A toy robot is driven at the front and trails on two rear wheels. One of them is fixed to the rear axle and keeps it in place; this is that wheel. Datum: the robot's centre plane; distances run outward along the axle.

- Axle: steel, 2 mm across, knurled at this end, which lies 30 mm out. It turns in a bearing whose outer face is 21.4 mm out.
- The wheel's inner end limits the axle's play against that bearing.
- Wheel opening in the sole: 24.3 to 30.7 mm out and 18.2 mm long.
- The axle's centre is 9 mm above the floor.
- The wheel rolls freely and scrubs a little in bends; it should not grip.
- A child leaning on the robot puts 16 N on it.
- One per robot, 100,000 a year.

No drive goes through this wheel, and grip would only hinder the robot in a bend. So it has no tyre: the tread is part of the moulding. PP is cheap and slides well on a floor.

The axle height sets the diameter, 18 mm. The tread is 5 mm wide, from 25 to 30 mm out, which leaves 0.7 mm on each side of the opening.

A hub reaches 3.3 mm further in, to 21.7 mm. It stops 0.3 mm short of the bearing, so it limits the axle's play without a separate washer. It also makes the bore 8.3 mm long, which a soft plastic needs to hold on the knurl. The bore is 1.95 mm on the 2 mm axle.

Web and rim are about 1.4 mm thick, with an open dish on the outer side, so the tread cools evenly and stays round.

CAD program (OpenSCAD, mm):

```openscad
// Fast rear wheel. Its axle is z, which points outward; z = 0 is the tread's inner side, 25 mm out from the robot's centre plane.

$fn = 96;
eps = 0.01;

WHEEL_D = 18;
PRESS_D = 1.95;
REAR_BEARING_X = 20.5;
REAR_WHEEL_X = 25;
REAR_WHEEL_W = 5;

BORE_LEAD_IN = 0.3;

// A bore with a lead-in at both ends.
module bore(d, z0, z1) {
    rotate_extrude()
        polygon([
            [0, z0 - eps],
            [d / 2 + 0.25, z0 - eps],
            [d / 2 + 0.25, z0],
            [d / 2, z0 + BORE_LEAD_IN],
            [d / 2, z1 - BORE_LEAD_IN],
            [d / 2 + 0.25, z1],
            [d / 2 + 0.25, z1 + eps],
            [0, z1 + eps]
        ]);
}

REAR_HUB_L = REAR_WHEEL_X - REAR_BEARING_X - 1.2;
bore_d = PRESS_D;

r = WHEEL_D / 2;

difference() {
    rotate_extrude()
        polygon([
            [0, -REAR_HUB_L],
            [2.2, -REAR_HUB_L],
            [2.35, 0],
            [r - 0.6, 0],
            [r - 0.08, 0.6],
            [r, REAR_WHEEL_W - 0.3],
            [r, REAR_WHEEL_W],
            [r - 1.3, REAR_WHEEL_W],
            [r - 1.4, 1.4],
            [2.35, 1.4],
            [2.25, REAR_WHEEL_W],
            [0, REAR_WHEEL_W]
        ]);
    bore(bore_d, -REAR_HUB_L, REAR_WHEEL_W);
}
```
